This is the turning middle of a four-piston pump. It guides four hardened followers, 4.96 mm across, on a 6.5 mm radius at 45, 135, 225 and 315°. Each has a 6 mm collar, 1 mm thick, on its front end and a 6 mm return spring ahead of it, and it mustn't fall out at the rear.

Measure from the front face. Follower fronts travel between 7.95 and 11.05 mm; the followers are 10 mm long, and a cam, starting 17.7 mm back, pushes them with up to 7 N sideways. At the front, an M3 screw enters 4.5 mm on the axis and two 2.5 mm pins stand 6 mm out at 8 mm either side. At the rear, a ball of 4.97 mm, centred 15 mm back, presses with 70 N, and an 8 mm long, 2 mm cross pin through it drives with up to 1.6 N m. The carrier must be free to tilt a little. The housing bore is 22.6 mm; 60 a year.

Hardened steel slides in this piece at every turn, so it is phosphor bronze, turned to 22 mm by 17 long, then drilled and reamed.

Each piston bore is stepped. From the front it is 6.4 mm wide and 13 deep for spring and collar; the last 4 mm are 5 mm wide and guide the follower right beside the cam. The step also catches the collar. The side force acts up to 4.05 mm behind the guide, so its edge sees at most 7 / (5 × 4) + 7 × 6.05 × 6 / (5 × 4²) = 3.5 MPa. The thinnest wall outside a spring is 1.3 mm.

The ball sits in a 140° cone at the bottom of a 5 mm hole, which centres the carrier and lets it tilt. A slot right across the rear, 2.05 mm wide and 3.5 deep, takes the cross pin either way round. It passes between the guides with about 1 mm of wall. At the front are the M3 thread, 6 mm deep, and two press-fit pin holes.

The model, in OpenSCAD:

```openscad
// Piston carrier.

$fn = 96;
eps = 0.01;

PITCH = 0.5;  // M3
RUN_OUT = 3;  // pitches of drilled hole beyond a blind thread
PRESS = 0.02;  // a pressed dowel's hole is reamed this much under size
SLIP = 0.03;  // a sliding or locating fit, taken off the shaft
PIN_PLAY = 0.05;  // round a dowel, in the piece that slides on to it
LEAD_IN = 0.5;
EDGE = 0.3;
HEAD_Y = 2;
FACE_DEPTH = 8;
PISTON_R = 6.5;
PISTON_ANGLES = [45, 135, 225, 315];
BARREL_Y = HEAD_Y - FACE_DEPTH;
BARREL_D = 22;
BARREL_L = 9;
BARREL_PIN = 2.5;
BARREL_PINS = [[-8, 0], [8, 0]];
BARREL_PIN_OUT = 6;
SEAL_PLATE_Y = BARREL_Y + BARREL_L;
SEAL_PLATE_T = 3;
CARRIER_Y = SEAL_PLATE_Y + SEAL_PLATE_T;
CARRIER_L = 17;
SPRING_ROOM = 6.4;
GUIDE_D = 5;
GUIDE_L = 4;
BALL_Y = CARRIER_Y + CARRIER_L - 2;
BALL_SEAT_D = 5;
BALL_SEAT_ANGLE = 140;
BALL_R = (BALL_SEAT_D - SLIP) / 2;
CROSS_PIN = 2;
DRIVE_SLOT_DEPTH = 3.5;
DRIVE_SLOT_W = CROSS_PIN + PIN_PLAY;

// A flat-ended hole up into the bottom face.
module drill(d, depth) {
    translate([0, 0, -eps])
        cylinder(d = d, h = depth + eps);
}

// A blind thread, drawn at its major diameter, with the drilled hole beyond it.
module tap(size, pitch, depth) {
    drill(size - pitch, depth + RUN_OUT * pitch);
    drill(size, depth);
}

BELL_TAP = 6;
BALL_SEAT_TIP = BALL_Y - CARRIER_Y - BALL_R / sin(BALL_SEAT_ANGLE / 2);
BALL_SEAT_RIM = BALL_SEAT_TIP + BALL_SEAT_D / 2 / tan(BALL_SEAT_ANGLE / 2);
// (radius, z) all round
CARRIER_PROFILE = [
    [0, 0],
    [BARREL_D / 2 - EDGE, 0],
    [BARREL_D / 2, EDGE],
    [BARREL_D / 2, CARRIER_L - LEAD_IN],
    [BARREL_D / 2 - LEAD_IN, CARRIER_L],
    [BALL_SEAT_D / 2 + EDGE, CARRIER_L],
    [BALL_SEAT_D / 2, CARRIER_L - EDGE],
    [BALL_SEAT_D / 2, BALL_SEAT_RIM],
    [0, BALL_SEAT_TIP]
];
BARREL_PIN_L = 12;

// The slot across the top, with a lead-in along both edges.
module drive_slot() {
    translate([0, 0, CARRIER_L])
        rotate([90, 0, 90])
            linear_extrude(2 * BARREL_D, center = true) {
                square([DRIVE_SLOT_W, 2 * DRIVE_SLOT_DEPTH], center = true);
                circle(DRIVE_SLOT_W / 2 + LEAD_IN, $fn = 4);
            }
}

difference() {
    rotate_extrude()
        polygon(CARRIER_PROFILE);

    for (angle = PISTON_ANGLES)
        rotate([0, 0, angle])
            translate([PISTON_R, 0, 0]) {
                drill(GUIDE_D, CARRIER_L + eps);
                drill(SPRING_ROOM, CARRIER_L - GUIDE_L);
            }

    tap(3, PITCH, BELL_TAP);

    for (p = BARREL_PINS)
        translate(p)
            drill(BARREL_PIN - PRESS, BARREL_PIN_L - BARREL_PIN_OUT);

    drive_slot();
}
```
